Inside the hollow upper arm of a robot, a thin cable bundle runs along the roll axis and twists by ±180°. Its rear end has to be held still, exactly on that axis.

Datum: the roll axis, with distances along it measured rearward from a machined pad in the housing.
- The pad faces rearward. It starts 50 mm to the left of the axis, runs out to the wall and is 30 mm high. It has two M4 threads, 56.3 mm left of the axis and 9 mm above and below it.
- The bundle is 8 mm thick and is held by a bought P-clip, 44 mm behind the pad. The clip puts the bundle's centre 6.3 mm off its seat. Its M5 screw sits 11 mm beside the bundle and its tab reaches 17 mm.
- The housing is 138 mm across inside, and its only open end is the rear. The rim there lies 35 mm behind the pad, and a hollow cover goes onto it last.
- A fitter may tug the bundle with 50 N.
- 400 a year, in a dry, closed space.

An angle bent from 3 mm S235 sheet reaches from the pad to the axis with one bend. The foot lies on the pad and runs 56 mm inward. The leg then turns rearward for 52 mm, with its outer face 6.3 mm short of the axis, so the clip brings the bundle onto the axis itself.

The leg is 40 mm wide because the clip's tab reaches 17 mm to one side. Its 5.5 mm hole lets the clip's M5 screw take a nut behind. Both foot screws are driven from the rear, the only open end.

A 50 N tug along the axis acts 56 mm from the foot screws. Across the two holes, 31 mm of width remains, and 50 × 56.3 / (31 × 3² / 6) gives 60 MPa, about a quarter of yield. The inner bend radius equals the sheet thickness, and the foot's free corners are rounded by 6 mm.

The part in CadQuery (millimetres):

```python
"""Barrel bracket. The foot lies on the pad at z = 0; z points rearward and x up.

The leg's outer face is y = 0, so the roll axis runs at x = 0, y = 6.3.
"""

import cadquery as cq

CLEAR = {4: 4.5, 5: 5.5}
TWIG = 8
width, foot, leg = 40, 56, 52
holes, hole_y = 18, 50
t, corner = 3, 6
clip, clip_x = TWIG, 0


def clip_reach(d):
    """A P-clip's screw lies this far beside its bundle."""
    return d / 2 + 7


bracket = (
    cq.Workplane("YZ")
    .polyline([(-foot, 0), (0, 0), (0, leg), (-t, leg), (-t, t), (-foot, t)])
    .close()
    .extrude(width / 2, both=True)
)
bracket = bracket.edges("|X and <Z and >Y").fillet(2 * t)
bracket = bracket.edges(cq.selectors.NearestToPointSelector((0, -t, t))).fillet(t)
bracket = bracket.edges("|Z and <Y").fillet(corner)

bracket = (
    bracket.copyWorkplane(cq.Workplane("XY"))
    .pushPoints([(-holes / 2, -hole_y), (holes / 2, -hole_y)])
    .circle(CLEAR[4] / 2)
    .cutBlind(t)
)
bracket = (
    bracket.copyWorkplane(cq.Workplane("XZ"))
    .pushPoints([(clip_x + clip_reach(clip), leg - 8)])
    .circle(CLEAR[5] / 2)
    .cutBlind(t)
)

result = bracket
```
